Two axes of a robot's head, pan and tilt, use the same small gearmotor: 0.7 Nm, with a steel pinion of 18 teeth, module 1. Each axis needs 3 Nm, and 5 Nm at peak. I would like one gear that serves both.

In both places the motor's axis is 54 mm from the gear's. Measured from the motor's mounting plate, the pinion's teeth lie at 8 to 16 mm, and a flat face of the driven part stands at 16 mm. Screw heads need 4 mm over the plate.

The pan shaft has a 22.96 mm pilot and four M4 threads on a 31 mm circle. The tilt hub has the same pilot, but its four M4 screws come from the far side, on a 50 mm circle, and need threads to pull on. Movement is slow and reversing, in a dry head without regular greasing. Twenty a year cover both axes.

With 18 teeth on the pinion and 54 mm between centres, the gear has 90 teeth. The 5:1 ratio turns 0.7 Nm into 3.5 Nm, enough for the 3 Nm asked. The 5 Nm peak takes 1 Nm from the motor, more than its 0.7 Nm, so its short-time torque must be confirmed before it is ordered.

At 5 Nm the tooth force is 5 / 0.045 = 111 N. Spread over an 8 mm face, that is about 32 MPa of bending in the tooth, so steel isn't needed. I choose 7075-T6, hobbed from a turned blank. Its teeth are bare, so their wear against the steel pinion is to be tested. The teeth are cut slightly thin for running play.

The 8 mm width matches the pinion and leaves 8 mm to the plate for screw heads. The 23 mm bore fits both pilots. Four clearance holes on 31 mm serve the pan shaft, and four M4 threads on 50 mm make the gear its own nut on the tilt hub. One part number then covers both axes.

The part in build123d (millimetres):

```python
"""Neck gear. z = 0 is its face toward the motor's mounting plate, 8 mm from the plate."""

import math
from build123d import *

NECK_CIRCLE = 31
MODULE = 1
GEAR_TEETH = 90
GEAR_W = 8
BACKLASH = 0.08
HUB_CIRCLE = 50
Z = (0, 0, 1)
METRIC = {2: (0.4, 2.4, 3.8), 2.5: (0.45, 2.9, 4.5), 3: (0.5, 3.4, 5.5), 4: (0.7, 4.5, 7), 5: (0.8, 5.5, 8.5), 6: (1, 6.6, 10), 8: (1.25, 9, 13), 10: (1.5, 11, 16)}
CUT = Mode.SUBTRACT


def barrel(d, start, end):
    way = Vector(end) - Vector(start)
    return Solid.make_cylinder(d / 2, way.length, Plane(start, z_dir=way))


def circle_of(d, count, start=0):
    return [(d / 2 * math.cos(a), d / 2 * math.sin(a)) for a in (math.radians(start + 360 * k / count) for k in range(count))]


def face_at(z, way=1):
    """A level face that looks up or down."""
    return Plane((0, 0, z), x_dir=(1, 0, 0), z_dir=(0, 0, way))


def drill(face, spots, d, depth):
    add([barrel(d, face.from_local_coords((*p, 0)), face.from_local_coords((*p, -depth))) for p in spots], mode=CUT)


def tap(face, spots, m, depth, blind=True):
    drill(face, spots, m, depth)
    if blind:
        drill(face, spots, m - METRIC[m][0], depth + 2 * METRIC[m][0])


def clear(face, spots, m, depth):
    drill(face, spots, METRIC[m][1], depth)


GEAR_BORE = 23


def gear_face(teeth):
    pitch = MODULE * teeth / 2
    base, root, tip = pitch * math.cos(math.radians(20)), pitch - 1.25 * MODULE, pitch + MODULE
    involute = lambda r: math.tan(math.acos(base / r)) - math.acos(base / r)
    half = lambda r: (math.pi * MODULE / 2 - BACKLASH) / (2 * pitch) + involute(pitch) - involute(max(r, base))
    radii = [max(base, root) + (tip - max(base, root)) * k / 2 for k in range(3)]
    edges = []
    for k in range(teeth):
        at = lambda r, side, k=k: Vector(r, 0).rotate(Axis.Z, 360 * k / teeth + side * math.degrees(half(r)))
        edges += [Edge.make_three_point_arc(*(at(r, side) for r in radii)) for side in (-1, 1)]
        edges += [Edge.make_line(at(tip, -1), at(tip, 1)), Edge.make_line(at(root, 1), at(root, -1, k + 1))]
        edges += [Edge.make_line(at(root, side), at(base, side)) for side in (-1, 1) if base > root]
    return Face(Wire(edges))


with BuildPart() as p:
    extrude(gear_face(GEAR_TEETH), GEAR_W, dir=Z)
    Hole(GEAR_BORE / 2)
    chamfer(p.edges(Select.LAST).filter_by(GeomType.CIRCLE), 0.5)
    clear(face_at(GEAR_W), circle_of(NECK_CIRCLE, 4, 45), 4, GEAR_W)
    tap(face_at(GEAR_W), circle_of(HUB_CIRCLE, 4), 4, GEAR_W, blind=False)

result = p.part
```
